- Presses a ratchet pawl into its teeth, from any position, against oil and dirt.
- Datum: the pawl's pivot axis at mid-width, x toward the drum, z along the axis.
- Sits round a fixed 12 mm sleeve, between pawl fingers whose inner faces are at z = ±17.
- Pushes the pawl on an edge at about (4, −20), toward +x. A trigger fills the middle of that edge, out to z = ±7.
- Anchored in the frame's side, z = 25 to 28.5, by an 8 × 5.5 mm slot centred at (−17.5, 0) with its long axis at 60 degrees. Nothing may stand out from the frame's outer face.
- Torque with the pawl seated: 80 N·mm or more. The pawl then turns up to 21 degrees further against it.
- 100,000 a year, outdoors.

A torsion spring round the sleeve uses room that is already there. I take 1.6 mm spring wire, coiled to a mean radius of 7.4 mm, which leaves 0.6 mm all round the sleeve. Eight and a third turns at 3.8 mm pitch make it 33.2 mm long. That leaves 0.8 mm of the 34 mm between the fingers.

One straight leg, 22.5 mm long, reaches down past the pawl's edge at z = −15.9, well outside the trigger. The other runs back from the coil, turns 90 degrees and passes through the frame's slot, ending 1.3 mm inside the outer face. It needs that room: the coil can slide 0.5 mm toward the slot before the finger stops it, and the pawl itself has 0.3 mm of play each way along the sleeve. The end then still lies 0.5 mm inside the face. With coil and pawl slid the other way, 1.6 mm of the wire's end is still in the slot. At 3.6 mm pitch, and with an end level with the face, the coil can slide 2.1 mm toward the slot, and the end then stands out by as much.

The rate is about 2.7 N·mm a degree. The program shows the spring as it sits on the seated pawl. It is made with 40 degrees less coil, 2958 instead of 2998, and fitting it winds it up by those 40, which gives some 109 N·mm. With the trigger fully pulled this rises to about 165 N·mm, or roughly 410 MPa in the wire, which is low for spring steel.

The part in FreeCAD (millimetres):

```python
"""Holding spring, as fitted with the pawl seated: wound up 40 degrees from its free shape."""

from math import cos, radians, sin

import FreeCAD as App
import Part
from FreeCAD import Vector


def polar(r, angle, x=0, y=0):
    return x + r * cos(radians(angle)), y + r * sin(radians(angle))


def place(position, axis=Vector(0, 0, 1), angle=0):
    return App.Placement(position, App.Rotation(axis, angle))


HOLD_WIRE = 1.6
HOLD_COIL_R = 7.4
HOLD_LEG = 22.5
HOLD_LEG_TURN = 77
HOLD_SPRING_START = Vector(*polar(-HOLD_LEG, HOLD_LEG_TURN, *polar(HOLD_COIL_R, HOLD_LEG_TURN - 90)), -15.9)
HOLD_SPRING = [(HOLD_LEG,), (0, 8 * 360 + 118, HOLD_COIL_R, 3.8), (12.3,), (90, 90, 3.2, 0), (8.3,)]

at = place(HOLD_SPRING_START, Vector(0, 0, 1), HOLD_LEG_TURN)
section = Part.Face(Part.Wire(Part.makeCircle(HOLD_WIRE / 2, Vector(0, 0, 0), Vector(1, 0, 0))))
wire = []
for move in HOLD_SPRING:
    if not move[1:]:
        leg = section.extrude(Vector(move[0], 0, 0))
        leg.Placement = at
        wire.append(leg)
        at = at * place(Vector(move[0], 0, 0))
        continue
    roll, angle, r, pitch = move
    count = 1 + angle // 360
    turn, rise = angle / count, pitch * angle / count / 360
    if pitch:
        helix = Part.makeHelix(pitch, rise, r)
        helix.Placement = place(Vector(0, r, 0), Vector(0, 0, 1), -90)
        coil = Part.Wire(helix).makePipeShell([section.OuterWire], True, True)
    else:
        coil = section.revolve(Vector(0, r, 0), Vector(0, 0, 1), turn)
    at = at * place(Vector(0, 0, 0), Vector(1, 0, 0), roll)
    for _ in range(count):
        piece = coil.copy()
        piece.Placement = at
        wire.append(piece)
        at = at * place(Vector(0, r, rise), Vector(0, 0, 1), turn) * place(Vector(0, -r, 0))

result = wire[0].multiFuse(wire[1:])
Part.show(result)
```
